- Function: to clamp half the rim of a power semiconductor to its driver board and take the screws that hold it.
- Datum: the top of the semiconductor's copper flange, z = 0, and its axis. Angles start from the diameter that divides the two halves.
- The flange is 0.5 mm sheet, flat from 63 to 72 mm radius.
- Eight M3 × 8 screws come from below on a 68 mm radius, the first at 11.25° and the rest every 22.5°. Before they reach this part they pass 4.3 mm of washer, board, spacer and flange.
- The screws press in turn on copper spacers and plastic pads.
- A separate clamp, fitted together with a frame, holds the opposite half and ends 1 mm short of the dividing diameter.
- A cooler may cover the area above z = 5.3 mm.
- Air: dry, -25 to 50 °C.
- Volume: 5,000 a year.

Copper sheet 0.5 mm thick can neither hold a thread nor stay flat between screws 27 mm apart. A stiff steel half ring on top does both jobs, and with its holes tapped no nuts are needed.

The thickness is 4 mm. An M3 × 8 screw has 8 - 4.3 = 3.7 mm left for the thread, which is more than one diameter, and its tip stays 0.3 mm below the top. The ring itself stays 1.3 mm below the cooler's plane.

It runs from 63.5 to 72 mm radius. The inner edge keeps to the flat part of the flange, and the outer edge is flush with the flange's rim. At least 2.5 mm of steel remains beside each thread. The ends stop 1 mm short of the dividing diameter, so the two clamps stay 2 mm apart and cannot jam against each other.

Stainless 304 needs no coating in this air. The flat outline is laser-cut, then drilled, tapped and tumbled. Two plain 2.5 mm holes sit at 45° and 135°.

CAD program (build123d, mm):

```python
"""Half ring."""

from build123d import *

RING_R, RING_IN_R, RING_T, RING_GAP = 72, 63.5, 4, 2
SCREWS, SCREW_R, SPARE_HOLE_D = 16, 68, 2.5
M3 = 3
SCREW_START = 180 / SCREWS


def ring(inner_r, outer_r, height):
    with BuildPart() as part:
        with BuildSketch():
            Circle(outer_r)
            if inner_r:
                Circle(inner_r, mode=Mode.SUBTRACT)
        extrude(amount=height)
    return part.part


with BuildPart() as part:
    add(ring(RING_IN_R, RING_R, RING_T))
    with PolarLocations(SCREW_R, SCREWS, SCREW_START):
        Hole(M3 / 2)
    with PolarLocations(SCREW_R, 4, 45):
        Hole(SPARE_HOLE_D / 2)
    split(bisect_by=Plane.XZ.offset(-RING_GAP / 2), keep=Keep.BOTTOM)

result = part.part
```
